Two 32 kg jaws in an X-ray head swing about the source to set the field's width. They run between two alike side plates; this is one of them.

Datum: the source, with depth measured along the beam.

- It hangs under a flat plate at depth 269, by M6 screws from above.
- Each jaw has two rollers in this plate, 16 mm across and 11 mm wide, on a 335 mm radius. Together the jaws use 30° to each side of the beam. Their sides pass this plate's inner face with a gap of 0.3 mm.
- One gearmotor sits on the outer face: 8 mm shaft at 372.5 mm radius, 19° off the beam, with three M4 screws on the corners of a 38 mm square.
- Keep a light path free at the top edge: 48 mm wide, down to depth 287.
- Other jaws begin at depth 367 within 92 mm of the beam, and at 382 beyond.
- The head turns over; pinion force is 350 N. 200 a year.

Both jaws share one radius, so one arc slot serves all four rollers in this plate. It runs 30.5° to each side. At 16.1 mm wide it gives the 16 mm rollers 0.1 mm of play, which holds the jaws whichever way up the head is.

Rolling contact calls for a harder steel than plain plate, so I take C45, 15 mm thick. That is wider than the rollers and leaves room for M6 threads in the top edge. The blank is laser cut from 18 mm plate, and both faces are then ground flat to 15 mm, because rolled plate can bow by more than the gap beside the jaws. The track is milled, because a cut edge is too rough and tapered to roll on. The top edge is milled square in the same setting, and the blank leaves 1 mm there for it. A taper of only 0.1 mm across the 15 mm would lean the plate 0.6 mm at depth 358, and the jaws have a gap of 0.3 mm.

Under the track the lower edge goes no deeper than 358, which is 9 mm above the next jaws. Only a local lobe goes down to 378, beside them, to carry the gearmotor and its 11 mm shaft hole. Four M6 holes stand in the top edge, two on each side of the light notch. The plate is blackened, which adds no thickness in the track.

The part in CadQuery (millimetres):

```python
"""Jaw cheek. The rollers of both upper jaws run in its arc; the lobe carries one jaw's gearmotor, and the field light passes through the notch. Drawn in the plane of the swing."""

import math
import cadquery as cq

ISO_Z = 1295  # gantry axis above the floor
TARGET_Z = ISO_Z + 1000
PITCH = {4: 0.7, 6: 1}
ARM_Z = 2106
HEAD_RING_HEIGHT = 40
GEAR_T = 20
GEAR_Z = ARM_Z - HEAD_RING_HEIGHT - GEAR_T
TOP_PLATE_T = 20
TOP_PLATE_Z = GEAR_Z - TOP_PLATE_T
JAW_RADII = (280, 358)
CHEEK_X = 98
CHEEK_T = 15
TRACK_R = 335
TRACK_ANGLES = (15, 30)
TRACK_ROLLER_D = 16
PLAY = 0.05
SECTOR_MODULE = 2.5
SECTOR_TEETH = 286
JAW_PINION_TEETH = 12
JAW_PINION_ANGLE = 19
JAW_SHAFT_D = 8
LIGHT_PORT = (148, 24)
LIGHT_NOTCH = 18


def polar(r, angle):
    return r * math.cos(math.radians(angle)), r * math.sin(math.radians(angle))


JAW_PINION_R, SECTOR_R = SECTOR_MODULE * JAW_PINION_TEETH / 2, SECTOR_MODULE * SECTOR_TEETH / 2
JAW_MESH = polar(SECTOR_R + JAW_PINION_R, JAW_PINION_ANGLE)

top, belly, reach = TARGET_Z - TOP_PLATE_Z, JAW_RADII[1], TRACK_ANGLES[1] + 0.5
u, v = JAW_MESH

cheek = (
    cq.Workplane(origin=(0, 0, CHEEK_X))
    .polyline([
        (top, -210), (top + 35, -210), (belly, -110), (belly, v - 24),
        (u + 26, v - 24), (u + 26, v + 26), (top + 35, 210), (top, 210),
    ])
    .close()
    .extrude(CHEEK_T)
)
cheek = cheek.edges("|Z").filter(lambda e: abs(e.Center().y) > 209 and e.Center().x > top + 1).fillet(10)
cheek = cheek.edges("|Z").filter(lambda e: e.Center().x > belly - 1 and e.Center().y > 0).fillet(8)
cheek = cheek.edges("|Z").filter(lambda e: e.Center().x > belly - 1 and e.Center().y < 0).fillet(60)

# roller track
half = TRACK_ROLLER_D / 2 + PLAY
end_x, end_y = polar(TRACK_R, reach)
tip_x, tip_y = end_x - half * math.sin(math.radians(reach)), end_y + half * math.cos(math.radians(reach))
track = (
    cq.Workplane(origin=(0, 0, CHEEK_X))
    .moveTo(*polar(TRACK_R + half, -reach))
    .threePointArc((TRACK_R + half, 0), polar(TRACK_R + half, reach))
    .threePointArc((tip_x, tip_y), polar(TRACK_R - half, reach))
    .threePointArc((TRACK_R - half, 0), polar(TRACK_R - half, -reach))
    .threePointArc((tip_x, -tip_y), polar(TRACK_R + half, -reach))
    .close()
    .extrude(CHEEK_T)
)

# light notch
notch = (
    cq.Workplane(origin=(top, 0, CHEEK_X))
    .rect(2 * LIGHT_NOTCH, 2 * LIGHT_PORT[1])
    .extrude(CHEEK_T)
    .edges("|Z")
    .fillet(4)
)
cheek = cheek.cut(track).cut(notch)

# gearmotor shaft and its M4 screws
cheek = (
    cheek.copyWorkplane(cq.Workplane(origin=(u, v, CHEEK_X + CHEEK_T)))
    .hole(JAW_SHAFT_D + 3)
    .copyWorkplane(cq.Workplane(origin=(u, v, CHEEK_X + CHEEK_T)))
    .pushPoints([(19, -19), (19, 19), (-19, -19)])
    .hole(4)
)

# M6x30 screws through the top plate: tapped holes, drilled two pitches past the thread
thread_depth = 30 + 2 * PITCH[6] - TOP_PLATE_T
cheek = (
    cheek.copyWorkplane(cq.Workplane("ZY", origin=(top, 0, CHEEK_X + CHEEK_T / 2)))
    .pushPoints([(0, y) for y in (-58, -36, 36, 58)])
    .cboreHole(6 - PITCH[6], 6, thread_depth, thread_depth + 2 * PITCH[6])
)

result = cheek
```
